The tiller is a hollow arm, 66 mm deep, with two side plates 44 mm apart. We need the piece that closes its upper side and carries the emergency stop button.

From the steering axis (x) and the arm's middle height at the hub (z), the arm's centre line starts at the hub's face (25, 0). It turns at (166, 0) with a 130 mm radius and at (233, 268) with 140 mm, and ends at (345, 314). The upper face should be flush with the side plates' edges.

The button needs a 22 mm panel hole; its nut is 27 mm across. A plastic head plugs 18 mm into the arm's end. The driver may push with 300 N, 205 mm beyond that end.

Outdoor use, 150 a year.

Between the side plates a strip can close the arm as a box and take its share of the bending. I cut it 44 mm wide from 3 mm S355, roll it to the two curves and weld it in.

Its middle lies 31.5 mm above the arm's centre line, so the outer face is flush at 33 mm. That makes the lower bend's radius 98.5 mm and the upper one's 171.5 mm.

The button's 22.3 mm hole is 33 mm back from the end. The nut's edge is then 19.5 mm back, just clear of the 18 mm plug, and the button stays close to the driver's hands.

The hole leaves 65 mm2 of steel. A 300 N push at 238 mm puts about 1.1 kN into the strip, or 17 MPa there.

The part in build123d (millimetres):

```python
"""Tiller top.

x runs from the steering axis, y up from the ground and z across the arm; the arm's middle height at the hub is y = 701.
"""

from math import acos, atan2, cos, degrees, radians, sin, tan
from build123d import *

TILLER = [(25, 701), (166, 701, 130), (233, 969, 140), (345, 1015)]
TILLER_DEPTH = 66
TILLER_W = 50
TILLER_T = 3
STOP_BUTTON_BACK = 33


def polar(r, angle, origin=(0, 0)):
    return origin[0] + r * cos(radians(angle)), origin[1] + r * sin(radians(angle))


def bearing_of(a, b):
    return degrees(atan2(b[1] - a[1], b[0] - a[0]))


LOW = (Align.CENTER, Align.CENTER, Align.MIN)
CUT = Mode.SUBTRACT


def rounded_path(points, closed):
    """Lines and arcs through corners (x, y) or (x, y, radius)."""
    spots, runs = [Vector(*p[:2]) for p in points], []
    for k, (p, here) in enumerate(zip(points, spots)):
        if len(p) < 3 or not p[2]:
            runs.append([here])
            continue
        a, b = (spots[k - 1] - here).normalized(), (spots[(k + 1) % len(spots)] - here).normalized()
        half = acos(a.dot(b)) / 2
        runs.append([here + a * (p[2] / tan(half)), here + (a + b).normalized() * (p[2] / sin(half) - p[2]), here + b * (p[2] / tan(half))])
    edges = []
    for k, run in enumerate(runs):
        if len(run) == 3:
            edges.append(Edge.make_three_point_arc(*run))
        following = runs[(k + 1) % len(runs)][0]
        if (closed or k + 1 < len(runs)) and (following - run[-1]).length > 1e-6:
            edges.append(Edge.make_line(run[-1], following))
    return Wire(edges)


def outline(points, plane=Plane.XY):
    """A face inside corners (x, y) or (x, y, radius), looking along the plane's normal."""
    turning = sum(a[0] * b[1] - a[1] * b[0] for a, b in zip(points, points[1:] + points[:1]))
    return plane.location * Face(rounded_path(points if turning > 0 else points[::-1], True))


def beside(points, gap):
    """The open path that runs gap to the left of a path with corner radii."""
    ways = [bearing_of(a, b) for a, b in zip(points, points[1:])]
    out = []
    for p, before, after in zip(points, ways[:1] + ways, ways + ways[-1:]):
        turn = (after - before + 180) % 360 - 180
        spot = polar(gap / cos(radians(turn / 2)), before + turn / 2 + 90, p)
        out.append((*spot, p[2] - (gap if turn > 0 else -gap)) if len(p) > 2 else spot)
    return out


def band(points, thick):
    """The section of a bent sheet about its middle line."""
    return beside(points, thick / 2) + beside(points, -thick / 2)[::-1]


def plate(points, thick, at=0, plane=Plane.XY, mode=Mode.ADD):
    extrude(outline(points, plane.offset(at)), thick, mode=mode)


def rounds(d, points, z0, z1, plane=Plane.XY, mode=Mode.ADD):
    with Locations(*[plane.location * Pos(x, y, z0) for x, y in points]):
        Cylinder(d / 2, z1 - z0, align=LOW, mode=mode)


def holes(d, points=((0, 0),), z0=-1500, z1=1500, plane=Plane.XY):
    rounds(d, points, z0, z1, plane, CUT)


def tiller_end(back, up):
    way = bearing_of(*TILLER[-2:])
    return polar(up, way + 90, polar(-back, way, TILLER[-1]))


way = 1
hole_at = tiller_end(STOP_BUTTON_BACK, TILLER_DEPTH / 2)
hole_way = bearing_of(*TILLER[-2:]) + 90
d = 22.3

half = TILLER_W / 2 - TILLER_T
with BuildPart() as p:
    plate(band(beside(TILLER, way * (TILLER_DEPTH - TILLER_T) / 2), TILLER_T), 2 * half, -half)
    holes(d, z0=-8, z1=8, plane=Plane((*hole_at, 0), z_dir=(*polar(1, hole_way), 0)))

result = p.part
```
